One side of a slide's crossed-roller guideway must be movable, so that play can be taken out. This is that side. Datum: its front end, on the line of roller centres; x forward, y outward, z up.

- Rollers: 4 mm diameter, 3.8 long, tilted 45° in turn. Their strip travels between x -2.2 and -78.8. The fixed rail ends at y -0.5.
- Table: floor at z -4.5, wall at y 15, ends at x 10 and -83. M5 threads in its floor at y 8.5, x -15.5, -40.5 and -57.
- M4 set screws push inward from the wall at z 0, x -7, -28, -49 and -70.
- The cylinder passes above at z 5.5.
- A plate on one M3 screw closes each end, at y 6.2, z 0.
- Up to 1,040 N on one roller.
- 3,000 a year.

Roller contact calls for hardened steel, so the guide is O1, milled from flat bar, hardened and ground. It measures 14 x 9 x 80: 1 mm below the cylinder and 0.5 mm off the wall.

The right-angled groove has a 0.5 mm round run-out for the grinding wheel and flared ends, 2 mm long, for feeding in the rollers.

The M5 screws sit in 5.5 mm holes, so the guide can shift 0.25 mm either way before they are tightened. Their heads must not stand up, yet the groove lies close by. A counterbore 3.5 deep, for low heads, leaves 1.4 mm of steel to the groove. One for a standard 5 mm head would leave 0.9.

The counterbores leave only 1.25 mm of wall on the outer side. The set screws press clear of them, on solid bar.

The part in FreeCAD (millimetres):

```python
"""Adjusting guide. Origin on the front end, on the line of the rollers."""

import math
import FreeCAD as App
import Part
from FreeCAD import Vector

LEAD = 0.3  # chamfer at mouths and ends
PITCH = {3: 0.5, 4: 0.7, 5: 0.8, 6: 1}  # ISO coarse threads
CLEARANCE = {3: 3.4, 4: 4.5, 5: 5.5, 6: 6.6}
CORNER_R = 0.5
TRACK_Y = 12.5
ROLLER_D = 4
VEE = ROLLER_D / math.sqrt(2)  # from a roller's centre to the root of its groove
VEE_RELIEF_R = 0.5  # round run-out for the grinding wheel
VEE_LEAD_L = 2  # each end of a raceway flares over this length
GUIDE_L = 80
GUIDE_W = 14
GUIDE_H = 9
GUIDE_Y = 13
GUIDE_SCREW_Y, GUIDE_EDGE = 21, 0.8
GUIDE_SCREW_X = (-15.5, -40.5, -57)  # from the front end
GUIDE_M = 5
GUIDE_SINK_D = 9.5
GUIDE_SINK = 3.5  # for DIN 6912 low heads, so that the floor stays above the raceway's root
STOPPER_M = 3
STOPPER_THREAD, STOPPER_DRILL = 6.5, 7.3
GUIDE_STOPPER_Y = 18.7
DRILL_POINT = 140


def point_length(d):
    return d / 2 / math.tan(math.radians(DRILL_POINT / 2))


def plain_hole(d, depth, point, way, lead=LEAD):
    return [
        Part.makeCylinder(d / 2, depth, point, way),
        Part.makeCone(d / 2 + lead, d / 2, lead, point, way),
    ]


def drilled_hole(d, depth, point, way):
    """A blind hole that ends in the drill's point."""
    return [
        Part.makeCylinder(d / 2, depth, point, way),
        Part.makeCone(d / 2, 0, point_length(d), point + way * depth, way),
    ]


def tapped_hole(m, thread, drill, point, way, lead=LEAD):
    return plain_hole(m, thread, point, way, lead) + drilled_hole(m - PITCH[m], drill, point, way)


def rims(part, d, z):
    """Circular edges about z, named by diameter and height."""
    edges = [e for e in part.Edges if isinstance(e.Curve, Part.Circle)]
    return [e for e in edges if abs(2 * e.Curve.Radius - d) < 1e-3 and abs(e.Curve.Center.z - z) < 1e-3]


def vee_leads(part, y, x0, x1):
    """Flares both ends of the raceway whose rollers lie at y."""
    for x, way in ((x0, 1), (x1, -1)):
        mouth = []
        for depth, size in ((0, ROLLER_D + 2 * LEAD), (VEE_LEAD_L, ROLLER_D)):
            px = x + way * depth
            r = size / math.sqrt(2)
            mouth.append(Part.makePolygon([
                Vector(px, y + r, 0),
                Vector(px, y, r),
                Vector(px, y - r, 0),
                Vector(px, y, -r),
                Vector(px, y + r, 0),
            ]))
        part = part.cut(Part.makeLoft(mouth, True, True))
    return part


y0 = GUIDE_Y - TRACK_Y
y1 = y0 + GUIDE_W
h = GUIDE_H / 2
outline = Part.makePolygon([Vector(0, y, z) for y, z in (
    (VEE - VEE_RELIEF_R, VEE_RELIEF_R),
    (y0, VEE - y0),
    (y0, h - GUIDE_EDGE),
    (y0 + GUIDE_EDGE, h),
    (y1 - LEAD, h),
    (y1, h - LEAD),
    (y1, -h + LEAD),
    (y1 - LEAD, -h),
    (y0 + GUIDE_EDGE, -h),
    (y0, -h + GUIDE_EDGE),
    (y0, y0 - VEE),
    (VEE - VEE_RELIEF_R, -VEE_RELIEF_R),
)])
relief = Part.Arc(
    Vector(0, VEE - VEE_RELIEF_R, -VEE_RELIEF_R),
    Vector(0, VEE, 0),
    Vector(0, VEE - VEE_RELIEF_R, VEE_RELIEF_R),
).toShape()
section = Part.Face(Part.Wire(outline.Edges + [relief]))

guide = section.extrude(Vector(-GUIDE_L, 0, 0))
guide = vee_leads(guide, 0, -GUIDE_L, 0)
for x in GUIDE_SCREW_X:
    y = GUIDE_SCREW_Y - TRACK_Y
    guide = guide.cut(Part.makeCylinder(GUIDE_SINK_D / 2, GUIDE_SINK, Vector(x, y, h - GUIDE_SINK)))
    guide = guide.cut(Part.makeCylinder(CLEARANCE[GUIDE_M] / 2, GUIDE_H, Vector(x, y, -h)))
guide = guide.makeFillet(CORNER_R, rims(guide, GUIDE_SINK_D, h - GUIDE_SINK))
for x, way in ((-GUIDE_L, -1), (0, 1)):
    point = Vector(x, GUIDE_STOPPER_Y - TRACK_Y, 0)
    for tool in tapped_hole(STOPPER_M, STOPPER_THREAD, STOPPER_DRILL, point, Vector(-way, 0, 0)):
        guide = guide.cut(tool)

result = guide
Part.show(result)
```
